We need the fairing that fills a notch in the starboard hull's deck edge, above the drive hold. It carries on the hull's outer surface; the hold has its own sealed lid.

Datum: top of the notch's ledge, on the hull's centre line, abreast of the hold's middle.
- Notch: from the centre line outboard, 81 mm ahead to 82 mm aft; its end walls open outboard by 3°.
- Hull surface: crown 65 mm up, deck edge 51 mm up, side 97 mm outboard. The hull is HDPE.
- Hold lid: 140 mm long, 2 to 88 mm outboard, top 38 mm up. Its inboard edge may carry the fairing.
- Lock: M6 nut on that lid, 74 mm outboard and 1 mm ahead.
- A 20 mm high rub strip crosses the side, centred 35 mm up.

It must lift straight off. Expect spray, knocks and 50 °C in the sun. Fifty a year.

The surface must match an HDPE hull that grows in the sun, so the cover is HDPE too and grows with it. It is rotomoulded as a hollow body with a 4 mm wall, which suits a curved shell at fifty a year.

A 3 mm seam separates it from the notch's ledge and ends. The end walls follow the 3° opening. The moulding is closed, so its underside and inboard wall are routed away up to the hold lid's top, with 1.5 mm of play round the lid. That lets the cover drop straight down over the hold, and its inboard wall then stands on the lid's free edge.

A 16 mm hole runs up through the top over the M6 nut. It takes a sleeve for the lock, so the screw need not squeeze the hollow shell. The outer side stays upright and flat where the rub strip crosses.

The model, in CadQuery:

```python
"""Starboard stern cover. y aft, z up; the brief's datum lies at (0, 506, 255). Drawn for the port hull, with outboard at +x, then mirrored, so that outboard is -x."""

import math
import cadquery as cq

UP = (0, 0, 1)
DOWN = (0, 0, -1)
AFT = (0, 1, 0)
PORT = (1, 0, 0)
HULL_X = 360
STEM_Y, TRANSOM_Y = -653, 653
KEEL_Z = 114
CROWN_Z = 320
HULL_WALL = 4
BOW_ARCS = [(40, 62), (220, 18), (2600, 10)]  # radius and angle of the gunwale's arcs, from the stem aft
STERN_RADIUS = 24
RISE_Y = -300  # ahead of this the lines rise to their height at the stem
STATIONS = (STEM_Y, -570, -470, -400, -300, -120, 200, TRANSOM_Y)
HULL_LINES = [  # height amidships and at the stem, set-back of stem and transom, per cent of the gunwale's breadth at each station
    (KEEL_Z, KEEL_Z, 215, 20, 36, 30, 32, 42, 50, 52, 46, 26),  # edge of the flat bottom
    (116, 116, 165, 8, 48, 44, 50, 62, 75, 79, 62, 31),
    (136, 140, 108, 0, 44, 44, 54, 76, 92, 96, 80, 34),  # bilge
    (178, 195, 64, 0, 42, 42, 52, 84, 98, 100, 99, 46),
    (210, 248, 30, 0, 46, 52, 74, 98, 101, 102, 102, 92),  # chine
    (232, 260, 18, 0, 66, 86, 96, 99, 101, 102, 102, 101),
    (254, 268, 6, 0, 92, 95, 96, 97, 97, 97, 97, 97),  # waist
    (270, 273, 0, 0, 100, 100, 100, 100, 100, 100, 100, 100),
    (280, 280, 0, 0, 100, 100, 100, 100, 100, 100, 100, 100),  # seat of the rub strip
    (296, 296, 0, 0, 100, 100, 100, 100, 100, 100, 100, 100),
    (306, 306, 0, 0, 100, 100, 100, 100, 100, 100, 100, 100),  # deck edge
    (311, 309, 14, 10, 86, 86, 87, 88, 88, 88, 88, 88),
    (317, 315, 60, 22, 58, 58, 58, 58, 58, 58, 58, 58),
    (CROWN_Z, CROWN_Z, 150, 36, 26, 26, 26, 26, 26, 26, 26, 26),
]
STRAKES, LINES_A_STRAKE = 12, 4
STERN_BAY = (425, 588)  # on the hull's centre line
LEDGE_Z, BAY_RADIUS = 255, 6  # the ledge shrinks away from the mould's core, and stays level for the coamings
BAY_DRAFT = 3  # the end walls shrink onto the core, so each opens outboard
SEAM = 3
COVER_Z = LEDGE_Z + SEAM
LOCK_X, STERN_LOCK_Y = 74, 505
SLEEVE_D = 16
HOLD_X, HOLD_Y, HOLD_LENGTH = 47, 506, 140
COAMING_WIDTH = 82
COAMING_HEIGHT = 30
COAMING_RADIUS = 8
GASKET_GAP = 5
PLATE_THICK = 3
RIM_Z = LEDGE_Z + COAMING_HEIGHT
HOLD_LID_Z = RIM_Z + GASKET_GAP
HOLD_TOP = HOLD_LID_Z + PLATE_THICK
COVER_PLAY = 1.5


def faired(rows, times):
    """Rounds the corners of a run of rows."""
    for _ in range(times):
        cut = [[a + (b - a) * t for a, b in zip(p, q)] for p, q in zip(rows, rows[1:]) for t in (0.25, 0.75)]
        rows = [rows[0], *cut[1:-1], rows[-1]]
    return rows


def read_off(rows, value):
    k = min(max(sum(row[0] <= value for row in rows), 1), len(rows) - 1)
    a, b = rows[k - 1], rows[k]
    return [p + (q - p) * (value - a[0]) / (b[0] - a[0]) for p, q in zip(a[1:], b[1:])]


def gunwale():
    """The edges of the outboard gunwale in plan, from the stem to the transom's middle."""
    edges, at, way = [], cq.Vector(0, STEM_Y, 0), cq.Vector(PORT)

    def arc(at, way, radius, angle):
        turn, left = math.radians(angle), cq.Vector(-way.y, way.x, 0)
        end = at + way * (radius * math.sin(turn)) + left * (radius * (1 - math.cos(turn)))
        return cq.Edge.makeTangentArc(at, way, end), end, way * math.cos(turn) + left * math.sin(turn)

    for radius, angle in BOW_ARCS:
        edge, at, way = arc(at, way, radius, angle)
        edges.append(edge)
    quarter = cq.Vector(at.x, TRANSOM_Y - STERN_RADIUS, 0)
    edges.append(cq.Edge.makeLine(at, quarter))
    edge, at, way = arc(quarter, cq.Vector(AFT), STERN_RADIUS, 90)
    edges.append(edge)
    edges.append(cq.Edge.makeLine(at, cq.Vector(0, TRANSOM_Y, 0)))
    return edges


GUNWALE_STEPS = (4, 3, 9, 7, 4, 3)  # steps between points on each edge of the gunwale


def hull_line(z, stem_z, stem, transom, *shares):
    """Carries points of the gunwale to one of the hull's lines."""
    breadths = faired(list(zip(STATIONS, shares)), 4)

    def carried(p):
        rise = max((p.y - RISE_Y) / (STEM_Y - RISE_Y), 0)
        return cq.Vector(
            p.x * read_off(breadths, p.y)[0] / 100,
            p.y + (stem if p.y < 0 else -transom) * (p.y / STEM_Y) ** 2,
            z + (stem_z - z) * rise ** 2 * (3 - 2 * rise),
        )
    return carried


def hull_net():
    """Points and their headings for each line from keel to crown, at even steps of girth, and each edge of the gunwale."""
    rows = faired(HULL_LINES, 4)
    girth = [0]
    for a, b in zip(rows, rows[1:]):
        girth.append(girth[-1] + math.hypot(b[0] - a[0], b[-3] - a[-3]))
    table, count = [[g, *row] for g, row in zip(girth, rows)], STRAKES * LINES_A_STRAKE
    plan = [
        [(edge.positionAt(k / steps), edge.tangentAt(k / steps)) for k in range(steps + 1)]
        for edge, steps in zip(gunwale(), GUNWALE_STEPS)
    ]
    lines = [hull_line(*read_off(table, girth[-1] * k / count)) for k in range(count + 1)]
    return [[[(line(p), (line(p + way) - line(p - way)).normalized()) for p, way in span] for span in plan] for line in lines]


def hull_skin(inset=0):
    """The hull's smooth body, lofted strake by strake; with inset, the room inside a wall so thick."""
    net, lines = hull_net(), []
    for k, line in enumerate(net):
        flat, edges = {0: cq.Vector(UP), len(net) - 1: cq.Vector(DOWN)}.get(k), []
        for span, below, above in zip(line, net[max(k - 1, 0)], net[min(k + 1, len(net) - 1)]):
            points = [
                p + (flat or (high[0] - low[0]).cross(way).normalized()) * inset
                for (p, way), low, high in zip(span, below, above)
            ]
            paces = [span[0][1] * (points[1] - points[0]).Length, span[-1][1] * (points[-1] - points[-2]).Length]
            edges.append(cq.Edge.makeSpline(points, tangents=paces, parameters=list(range(len(points))), scale=False))
        lines.append(cq.Wire.assembleEdges(edges))
    side = []
    for k in range(0, len(lines) - 1, LINES_A_STRAKE):
        strake = cq.Solid.makeLoft(lines[k:k + LINES_A_STRAKE + 1])
        side.extend(face for face in strake.Faces() if len(face.Edges()) == 4)  # the four-sided skin, without end caps
    flats = [
        cq.Face.makeFromWires(cq.Wire.assembleEdges([*line.Edges(), *line.mirror("YZ").Edges()]))
        for line in (lines[0], lines[-1])
    ]
    return cq.Solid.makeSolid(cq.Shell.makeShell([*side, *(face.mirror("YZ") for face in side), *flats]))


def bay_block(bay, out, radius):
    """A block with round edges and drafted ends that takes in the outboard deck edge over a bay, grown by out."""
    (start, end), top, draft = bay, 1.5 * CROWN_Z, math.radians(BAY_DRAFT)
    inboard, outboard = -out, HULL_X / 2 - out

    def spread(x):
        return x * math.tan(draft) + out / math.cos(draft)

    return (
        cq.Workplane("XY", origin=(0, 0, LEDGE_Z - out))
        .polyline([
            (inboard, start - spread(inboard)),
            (outboard, start - spread(outboard)),
            (outboard, end + spread(outboard)),
            (inboard, end + spread(inboard)),
        ])
        .close()
        .extrude(top - LEDGE_Z + 2 * out)
        .edges()
        .fillet(radius)
    )


def cover_body(bay, inset=0):
    """The piece of the skin that fills a bay, as it fills its mould; with inset, its room."""
    return cq.Workplane(obj=hull_skin(inset)).intersect(bay_block(bay, -SEAM - inset, BAY_RADIUS - inset))


def cover_notch():
    """What the cover's underside and inboard wall lose, so that it drops straight over the hold"""
    shelf = 3 * COAMING_RADIUS
    return (
        cq.Workplane("XY", origin=(HOLD_X - shelf / 2, HOLD_Y, LEDGE_Z))
        .box(
            COAMING_WIDTH + 2 * COVER_PLAY + shelf,
            HOLD_LENGTH + 2 * COVER_PLAY,
            HOLD_TOP - LEDGE_Z,
            centered=(True, True, False),
        )
        .edges("|Z")
        .fillet(COAMING_RADIUS + COVER_PLAY)
    )


def port_cover(bay):
    sleeve = (
        cq.Workplane("XY", origin=(LOCK_X, STERN_LOCK_Y, COVER_Z))
        .circle(SLEEVE_D / 2)
        .extrude(CROWN_Z - COVER_Z)
    )
    return cover_body(bay).cut(cover_body(bay, HULL_WALL)).cut(cover_notch()).cut(sleeve)


result = port_cover(STERN_BAY).mirror("YZ")
```
